Top of a folding toy quadcopter's hull, holding its four arm hinges. x right, y to the nose, z up from the belly.

- Lower shell: joint z 16, 1.7 x 6 mm screws from below at (±45, ±53.5), heads at z 13.4, and at (±13, -54), (±21, 55), heads at z 9.2.
- Arms: 13.4 wide, bore 5.7, top z 20.5, O-ring 6 x 1 seated at z 19.9, squeezed to 0.8. Outward swing: -4° (rear) or 4° (front) to 122°. 15 N sideways at 37.5 mm from a pivot.
- Cover above: underside arched to 1,150 mm radius, crest z 27.5 at y 5; 3.2 mm bosses at (±9, -32), (±12, 47), reaching 1.7 mm below the arch, each held by a 1.4 x 5 mm screw from below. Its button post passes down at (0, -7.5).
- Tail trim: 1.8 mm pegs at (±13, -66.6), (±24.3, -38).
- Foam pad, 6 x 6 x 5, held over a sensor at (13.5, -3), board top z 18.8.
- Camera: 15 mm wide, tilts on 3 mm trunnions, axis at y 64, z 11.65, reaching to x ±10.1. The lower shell cradles them and this part keeps them down. An O-ring 3 x 1 on each is squeezed to 0.8.
- Nose lamps: two, 3 mm, pointing forward at x ±14, z 16, half in each shell.
- 200,000 a year.

ABS, injection moulded at 1 mm, is stiff enough for the hinge roofs and takes screws and glue. The parting line steps up into the four shoulders so that their roofs leave the tool straight.

Under each roof stands a 5.5 mm journal with a 1.35 mm pilot hole. The screw enters it by 5 mm and draws roof and floor together. The roof's flat face, at z 20.7, squeezes the O-ring into the arm.

The side push is 0.56 N m, so ribs stand behind both stop walls of each shoulder.

The cover hides the deck, which leaves me free to cut two large windows in it. They save mass, and the rear one lets the button's post through. Tabs of deck left at their sides carry the cover's seats.

A square pocket hangs from the deck to hold the foam. It is hollowed from above, so it has no thick lump to sink.

The part in build123d (millimetres):

```python
"""Upper shell."""

import functools
import math
from build123d import *

WALL = 1.0
DRAFT = math.tan(math.radians(1))
RIB_DRAFT = math.tan(math.radians(0.6))
CUT, KEEP = Mode.SUBTRACT, Mode.INTERSECT
SMALL_CLEAR = 1.6
LARGE_LENGTH = 6
LARGE_PILOT = 1.35
SMALL_BOSS, LARGE_BOSS = 3.0, 3.6
SEAM_Z = 16
BODY = [(0, -75.2, 120), (24, -71.8, 4), (27.4, -55, 80), (29.4, -33, 35), (25.8, -15, 20), (25.8, 11.2, 2), (32.1, 17.4, 2), (30.8, 66, 14), (0, 74, 70)]
DECK_Y, DECK_Z, DECK_R = 5, 27.5, 1150  # crest and radius of the arched deck
LEDGE_Y, LEDGE_Z, LEDGE_TILT = -73, 21.6, 3.7  # the sloping ledge that carries the rim
RIM_END = -12
BAND = [(0, -64.2, 120), (18.3, -62.6, 3.5), (20.2, -51, 60), (22.4, -37, 14), (19.1, -27, 6)]
BAND_END_X = 21
RIM_PEGS, RIM_PEG = [(13, -66.6), (24.3, -38)], 1.8
SHELL_SCREWS, SHELL_BOSS_Z = [(13, -54), (21, 55)], 11
DECK_WINDOWS = [[(0, -50, 0), (12.5, -50, 3), (13, -37, 2), (4, -37, 1), (4, -27, 1), (14, -27, 3), (18.5, 10, 3), (0, 10, 0)],
                [(0, 14, 0), (20, 14, 3), (26, 21, 3), (25, 42, 3), (7.5, 42, 2), (7.5, 51.5, 2), (17.5, 51.5, 2), (17.5, 64, 2), (11.5, 64, 2), (11.5, 57.5, 2), (0, 57.5, 0)]]
COVER_SCREWS, COVER_SPIGOT = [(9, -32), (12, 47)], 1.7
PIVOT_X, PIVOT_Y = 45, 53.5
SHOULDER = [(21, -53, 0), (42, -62.4, 0.6), (48.9, -60.7, 0.6), (52.9, -53.3, 0.6), (51.2, -47.3, 0.6), (21, -26.2, 0)]
RIDGE, RIDGE_FALL = [(18, -40.1, 23), (56, -58.9, 24)], 0.11
FORK_HIGH_Z = 20.7
EAVES_Z = 21
FOLDED = {-1: -4, 1: 4}  # degrees outward from the body's length, rear and front
OPEN = 122
JOURNAL_D = 5.5
JOURNAL_SPLIT_Z = 15.2
RING_GAP = 0.8
BEAM_R = 6.7
BOARD_Z = 18
BOARD_THICK = 0.8
BOARD_TOP = BOARD_Z + BOARD_THICK
BAROMETER = (13.5, -3)
PAD_SIZE, PAD_THICK, PAD_CORNER, PAD_SQUEEZE = 6, 5, 1, 0.3  # squeezed by a quarter over the sensor
PAD_TOP = BOARD_TOP + PAD_THICK - PAD_SQUEEZE
CAMERA_Y = 64
CAMERA_Z = 11.65
CAMERA_HALF = 7.5
TRUNNION_D = 3
CRADLE_X = CAMERA_HALF + RING_GAP
LAMP_X, LAMP_Y = 14, 67.6
QUADRANTS = [(-1, -1), (1, -1), (-1, 1), (1, 1)]  # rear left, rear right, front left, front right


def polar(r, degrees):
    return r * math.cos(math.radians(degrees)), r * math.sin(math.radians(degrees))


def both(places):
    return [(side * x, y) for x, y in places for side in (-1, 1)]


def whole(half):
    """The closed outline of a symmetric half."""
    return [c for c in half if c[0] or c[2]] + [(-x, y, r) for x, y, r in reversed(half) if x]


def oblong(x0, x1, y0, y1, r=0):
    return [(x0, y0, r), (x1, y0, r), (x1, y1, r), (x0, y1, r)]


def turned(corners, degrees, about=(0, 0)):
    c, s = polar(1, degrees)
    return [(about[0] + x * c - y * s, about[1] + x * s + y * c, r) for x, y, r in corners]


def outline(corners, inset=0, z=0):
    """The sketch through the corners, moved inward by inset, at height z."""
    if sum(a[0] * b[1] - b[0] * a[1] for a, b in zip(corners, corners[1:] + corners[:1])) < 0:
        corners = corners[::-1]
    points, bends = [Vector(x, y, z) for x, y, _ in corners], []
    for k, p in enumerate(points):
        come, go = (p - points[k - 1]).normalized(), (points[(k + 1) % len(points)] - p).normalized()
        turn, middle = math.atan2(come.cross(go).Z, come.dot(go)), Vector(0, 0, 1).cross(come + go).normalized()
        p, side = p + middle * (inset / math.cos(turn / 2)), math.copysign(1, turn)
        r = corners[k][2] and max(corners[k][2] - side * inset, 0.2)
        reach = r * math.tan(abs(turn) / 2)
        bends.append((p - come * reach, p + middle * (side * r * (1 / math.cos(turn / 2) - 1)), p + go * reach, r))
    edges = []
    for before, (a, b, c, r) in zip(bends[-1:] + bends, bends):
        edges += [Edge.make_line(before[2], a)] + ([Edge.make_three_point_arc(a, b, c)] if r else [])
    return Face(Wire(edges))


def tapered(shape, levels, mode=Mode.ADD):
    """Lofts an outline through levels (z, inset): a drafted or bevelled extrusion."""
    sketch = shape if callable(shape) else functools.partial(outline, shape)
    return loft([sketch(inset, z) for z, inset in levels], ruled=True, mode=mode)


def upright(corners, z0, z1, mode=Mode.ADD):
    return extrude(outline(corners, 0, z0), z1 - z0, dir=(0, 0, 1), mode=mode)


def across(corners, x0, x1, mode=Mode.ADD):
    """Extrudes a profile (y, z, radius) along x."""
    return extrude(Plane.YZ * outline(corners, 0, x0), x1 - x0, dir=(1, 0, 0), mode=mode)


def round_part(profile, places=((0, 0),), mode=Mode.ADD):
    """Revolves a profile of (diameter, z) about the vertical through each place."""
    ends = [(0, profile[-1][1], 0), (0, profile[0][1], 0)]
    one = revolve(Plane.XZ * outline([(d / 2, z, 0) for d, z in profile] + ends), Axis.Z, mode=Mode.PRIVATE).solid()
    parts = [one.moved(Location(place)) for place in places]
    if mode != Mode.PRIVATE:
        add(parts, mode=mode)
    return parts


def post(places, d, tip, root, mode=Mode.ADD):
    """A drafted boss or cored hole, d across at its tip."""
    return round_part([(d, tip), (d + 2 * RIB_DRAFT * abs(root - tip), root)], places, mode)


def hole(places, d, z0, z1, mode=CUT):
    return round_part([(d, z0), (d, z1)], places, mode)


def rib(corners, tip, root, mode=Mode.ADD):
    """A drafted rib or pocket, as drawn at its tip."""
    return tapered(corners, [(tip, 0), (root, -RIB_DRAFT * abs(root - tip))], mode)


def deck_z(y):
    return DECK_Z - DECK_R + math.sqrt(DECK_R ** 2 - (y - DECK_Y) ** 2)


def ledge_z(y):
    return LEDGE_Z + (y - LEDGE_Y) * math.tan(math.radians(LEDGE_TILT))


def under_deck(drop=0, mode=KEEP):
    a, b, c = [(y, deck_z(y) - drop) for y in (-100, DECK_Y, 100)]
    with BuildSketch(Plane.YZ) as side:
        with BuildLine():
            ThreePointArc(a, b, c)
            Polyline(c, (c[0], 0), (a[0], 0), a)
        make_face()
    return extrude(side.sketch, 80, both=True, mode=mode)


def under_ledge(drop=0, mode=KEEP):
    return across([(-100, 0, 0), (100, 0, 0), (100, ledge_z(100) - drop, 0), (-100, ledge_z(-100) - drop, 0)], -80, 80, mode)


def quadrant(corners, sx, sy):
    """An outline of the rear right corner, mirrored to another."""
    return [(sx * x, -sy * y, r) for x, y, r in corners]


PIVOTS = [(sx * PIVOT_X, sy * PIVOT_Y) for sx, sy in QUADRANTS]
PLATEAU = whole(BAND + [(BAND_END_X, RIM_END, 0), (45, RIM_END, 0), (45, 90, 0), (0, 90, 0)])


def fork(sx, sy):
    """The room that an arm sweeps; its two straight sides are the hinge's stops."""
    a, b, r = 90 - FOLDED[sy], 90 - OPEN, BEAM_R + 0.02
    corners = turned([(20, r, 0)], a) + turned([(-r / math.sin(math.radians(a - b) / 2), 0, 0)], (a + b) / 2) + turned([(20, -r, 0)], b) + turned([(24, 0, 0)], (a + b) / 2)
    return quadrant([(x + PIVOT_X, y - PIVOT_Y, 0) for x, y, _ in corners], sx, sy)


@functools.cache
def upper_form(w):
    """The upper shell's outside (w = 0), or what lies w inside it."""
    low = SEAM_Z - w
    with BuildPart() as step:
        rib_levels = [(18, w - 0.2), (30, w + 0.2)]
        upright(oblong(-60, 60, -90, 20), 18, 30)
        tapered(PLATEAU, rib_levels, CUT)
        under_ledge(w, CUT)
    with BuildPart() as roof:
        tapered(SHOULDER, [(low, w - w * DRAFT), (EAVES_Z - 0.3 * w, w + 0.1), (EAVES_Z + 4, 2.7 + 1.2 * w)])
        way = (Vector(RIDGE[1][:2]) - Vector(RIDGE[0][:2])).normalized()
        gable = [(-20, -20, 0), (20, -20, 0), (20, -20 * RIDGE_FALL - w, 0), (0, -w, 0), (-20, -20 * RIDGE_FALL - w, 0)]
        loft([Plane(end, x_dir=Vector(0, 0, 1).cross(way), z_dir=way) * outline(gable) for end in (Vector(RIDGE[0]) - way * 10, Vector(RIDGE[1]))], ruled=True, mode=KEEP)
        mirror(about=Plane.YZ)
        mirror(about=Plane.XZ)
    with BuildPart() as form:
        tapered(whole(BODY), [(low, w - w * DRAFT), (SEAM_Z + 14, w + 14 * DRAFT)])
        under_deck(w)
        add(step.part, mode=CUT)
        add(roof.part)
    return form.part


def fork_cuts(z, mode=CUT):
    past = SEAM_Z + math.copysign(1, SEAM_Z - z)
    return [tapered(fork(sx, sy), [(z, RIB_DRAFT * (abs(z - SEAM_Z) - 2)), (past, -3 * RIB_DRAFT)], mode) for sx, sy in QUADRANTS]


def stop_blocks(root, back):
    """Buttresses behind each fork's two stops, from the seam to root; the open arm's begins at back, and a web ties it to the journal"""
    buttress = [(x, y - BEAM_R, 0) for x, y in ((back, -3.5), (8, -3.5), (8, 0.5), (4.5, 0.5), (4.5, 5), (0.5, 5), (0.5, 0.2), (1.6, 0.2), (1.6, -0.35), (back, -0.35))]
    for sx, sy in QUADRANTS:
        for swing, block in ((FOLDED[sy], oblong(10.5, 20, BEAM_R - 0.5, BEAM_R + 1.6)), (OPEN, buttress)):
            rib(quadrant(turned(block, 90 - swing, (PIVOT_X, -PIVOT_Y)), sx, sy), SEAM_Z, root)


def lamp_holes(mode=CUT):
    return [extrude(Face(Wire.make_circle(1.53, Plane((side * LAMP_X, LAMP_Y, SEAM_Z), z_dir=(0, 1, 0)))), 8, mode=mode) for side in (-1, 1)]


def trunnion_seats():
    extrude(Face(Wire.make_circle(TRUNNION_D / 2 + 0.1, Plane((-12, CAMERA_Y, CAMERA_Z), z_dir=(1, 0, 0)))), 24, mode=CUT)


def pilots(places, z, end):
    """Pilot holes for the large screws, cored on to end"""
    round_part([(LARGE_PILOT, z - 1), (LARGE_PILOT, z + LARGE_LENGTH - 1), (LARGE_PILOT - 0.2, end)], places, CUT)


def cover_seats(mode=CUT):
    return [p for x, y in both(COVER_SCREWS) for p in hole([(x, y)], SMALL_BOSS + 0.4, deck_z(y) - COVER_SPIGOT, DECK_Z + 1, mode)]


PAD_POCKET = turned(oblong(-PAD_SIZE / 2 - 0.1, PAD_SIZE / 2 + 0.1, -PAD_SIZE / 2 - 0.1, PAD_SIZE / 2 + 0.1, PAD_CORNER), 0, BAROMETER)


def pocket_coring(mode=CUT):
    """Hollows the barometer pad's holder from above."""
    return rib(PAD_POCKET, PAD_TOP + WALL, DECK_Z + 1, mode)


@functools.cache
def make_upper_shell():
    with BuildPart() as inside:
        stop_blocks(EAVES_Z + 4, -2)
        add(upper_form(WALL / 2), mode=KEEP)
    with BuildPart() as shell:
        add(upper_form(0))
        add(upper_form(WALL), mode=CUT)
        add(inside.part)
        fork_cuts(FORK_HIGH_Z)
        for half in DECK_WINDOWS:
            upright(whole(half), 24, 30, CUT)
        # the pocket that holds the barometer's pad down on the board
        mouth = BOARD_TOP + 1.5
        tapered(PAD_POCKET, [(mouth, -WALL), (deck_z(BAROMETER[1]) - 0.2, -WALL - 0.1)])
        tapered(PAD_POCKET, [(PAD_TOP, 0), (mouth + 0.3, -0.02), (mouth, -0.3)], CUT)
        pocket_coring()
        # thrust collar, journal and spigot under each roof
        z = JOURNAL_SPLIT_Z
        round_part([(LARGE_BOSS - 0.2, z - 0.8), (LARGE_BOSS - 0.1, z), (JOURNAL_D - 0.7, z), (JOURNAL_D - 0.12, z + 0.3), (JOURNAL_D, FORK_HIGH_Z), (8.6, FORK_HIGH_Z), (8.7, 22.9)], PIVOTS)
        pilots(PIVOTS, z, 22.4)
        for x, y in both(SHELL_SCREWS):
            round_part([(LARGE_BOSS - 0.1, SHELL_BOSS_Z - 0.8), (LARGE_BOSS + 0.45, deck_z(y) - WALL / 2)], [(x, y)])
            pilots([(x, y)], SHELL_BOSS_Z, SHELL_BOSS_Z + LARGE_LENGTH)
        for x, y in both(COVER_SCREWS):
            post([(x, y)], SMALL_BOSS + 0.4 + 2 * WALL, deck_z(y) - COVER_SPIGOT - WALL, deck_z(y) - WALL / 2)
        cover_seats()
        hole(both(COVER_SCREWS), SMALL_CLEAR, 20, 30)
        for x, y in both(RIM_PEGS):
            post([(x, y)], RIM_PEG + 2 * WALL, ledge_z(y) - 3, ledge_z(y) - WALL / 2)
            hole([(x, y)], RIM_PEG + 0.1, ledge_z(y) - 4, ledge_z(y) + 0.3)
        for side in (-1, 1):
            rib(oblong(side * CRADLE_X, side * (CRADLE_X + WALL), CAMERA_Y - 4, CAMERA_Y + 4), CAMERA_Z, deck_z(CAMERA_Y) - WALL / 2)  # camera keeper
        trunnion_seats()
        lamp_holes()
    return shell.part


result = make_upper_shell()
```
